Subject: retaining the rod pin in the robot's lower arm.

The pin is pushed into a lug from outside. Its conical head, 46 mm across, seats in a 47.2 mm countersink and ends 0.3 mm below a flat floor, so it can't go further in. Your part must stop it from coming back out. The pin's middle has a thread for a puller, which must stay free for service.

The floor is a sunk oval, 100 x 68 mm, about 17 mm below the lug's outer face. Centred on the pin, two M6 threads lie on the long axis, 70 mm apart. The pin's heavy load is crosswise, so only small axial forces arrive here. That load is the pull of the arm's balancer, 26 to 45 kN from oil under gas pressure, and it stays on when the robot is switched off. Paint, dust and splashes. 300 a year.

The screws have to stand outside the pin's head, so the plate must be long in one direction only. An oval of 96 x 66 mm follows the sunk floor with 2 mm to spare at the ends and 1 mm at the sides.

It covers the 47.2 mm countersink by 9 mm across its short axis, which lets the head rise by no more than 0.3 mm and closes the puller's thread against dirt. Undoing two screws uncovers the pin. It must not be drawn while the balancer is charged, as the rod would snap back: first set the arm upright and secure it, then let the balancer's oil off through its filling valve.

The plate is 6 mm S355, laser-cut. That is stiff enough for the small axial force, and thick enough for the countersinks of flat-headed M6 screws. These are 13.6 mm wide and lie 13 mm from the oval's ends, so 6 mm of metal remains outside each. Flat heads also leave a smooth face to paint and clean.

The model, in CadQuery:

```python
"""Oval keeper."""

import cadquery as cq

CLEARANCE = {3: 3.4, 4: 4.5, 5: 5.5, 6: 6.6, 8: 9, 10: 11, 12: 13.5, 16: 17.5}
KEEPER_SIZE = (48, 33)
KEEPER_T = 6
OVAL_KEEPER_SCREWS = 70

size = 6
sink = 2.24 * size + 0.2

keeper = (
    cq.Workplane("XY")
    .ellipse(*KEEPER_SIZE)
    .extrude(KEEPER_T)
    .faces(">Z")
    .workplane(origin=(0, 0, KEEPER_T))
    .pushPoints([(-OVAL_KEEPER_SCREWS / 2, 0), (OVAL_KEEPER_SCREWS / 2, 0)])
    .cskHole(CLEARANCE[size], sink, 90)
)

result = keeper
```
